All plugs of a robot arm meet at one panel low at the back of its pedestal. The seat there is 135 x 99 mm, with M4 threads 62.5 mm to each side and 37 mm above and below its middle; the opening behind it is 113 x 82 mm. The panel carries a motor connector (41.3 mm square flange, M3 screws on a 31.75 mm square, 34 mm shell, 34.9 mm coupling), two signal connectors (36 mm flange, M3 on a 29 mm square, 24 mm shell, 28 mm coupling), and five M12 air unions with 14 mm hexagons. Inside it holds a 66 mm earth bar by two M4 screws 56 mm apart. People plug and unplug by hand, so each coupling needs finger room. Dry hall, 1,000 panels a year.

Finger room sets the layout. The three connectors stand in a triangle, two above and one below, which leaves at least 22 mm between any two couplings; in one row their flanges alone would need 113 mm, the whole opening. Four air unions sit in a square at 18 mm pitch in one lower corner and the fifth in the other, where the connectors leave space.

The panel is flat, 134 x 98 mm, laser cut from 3.04 mm DC01. That thickness holds six turns of an M3 thread, so the connectors screw straight into the sheet and no nuts have to be held behind it. Shell holes are 0.5 mm over size. Two M4 threads take the earth bar. Powder coat covers the panel, with the earth bar's patch masked so that it lies on bare steel, and all fourteen threads plugged, since coat in them would bind the screws.

The part in FreeCAD (millimetres):

```python
"""Connector panel, drawn flat: its middle is the origin, its inner face lies on z = 0 and its outer face looks up.

Connectors, air unions and earth bar are listed by their places on the pedestal: x to the left as seen from outside, z above the floor. on_panel turns these into places on the panel.
"""

import FreeCAD as App
import Part
from FreeCAD import Vector

SHEET = 3.04
PANEL_W = 134
PANEL_H = 98
PANEL_Z = 84
POWER_SOCKET, SIGNAL_SOCKET = dict(bolt=15.875, back=34), dict(bolt=14.5, back=24)
BASE_SOCKETS = [(POWER_SOCKET, 32, 101), (SIGNAL_SOCKET, -34, 103), (SIGNAL_SOCKET, -6, 61)]  # motors, user lines and encoders at x, z, with a finger's room between their plugs
BASE_AIR = [*[(x, z) for z in (70, 52) for x in (28, 46)], (-42, 52)]  # four user lines, then the balance
EARTH_X = -19
EARTH_Z = 82
EARTH_FIXING = 28
CLEAR = {3: 3.4, 4: 4.5, 5: 5.5, 6: 6.6, 8: 9}


def grid(a, b):
    return [(u, v) for u in (-a, a) for v in (-b, b)]


def sheet_holes(sheet, *rows):
    """Takes (diameter, points) rows out of the sheet."""
    return sheet.cut([Part.makeCylinder(d / 2, SHEET + 2, Vector(x, y, -1)) for d, points in rows for x, y in points])


PANEL_BOLTS = grid(PANEL_W / 2 - 4.5, PANEL_H / 2 - 12)
SOCKET_PLAY = 0.5
BULKHEAD_D = 12.3


def on_panel(x, z):
    return -x, z - PANEL_Z


FLAT_TAPS = [
    (3, [on_panel(x + u, z + v) for kind, x, z in BASE_SOCKETS for u, v in grid(kind["bolt"], kind["bolt"])]),
    (4, [on_panel(EARTH_X + x, EARTH_Z) for x in (EARTH_FIXING, -EARTH_FIXING)]),
]

part = Part.makeBox(PANEL_W, PANEL_H, SHEET, Vector(-PANEL_W / 2, -PANEL_H / 2, 0))
part = part.makeFillet(4, [e for e in part.Edges if e.BoundBox.ZLength > SHEET / 2])
part = sheet_holes(
    part,
    (CLEAR[4], PANEL_BOLTS),
    (BULKHEAD_D, [on_panel(*p) for p in BASE_AIR]),
    *[(kind["back"] + SOCKET_PLAY, [on_panel(x, z)]) for kind, x, z in BASE_SOCKETS],
    *FLAT_TAPS,
)

result = part
Part.show(result)
```
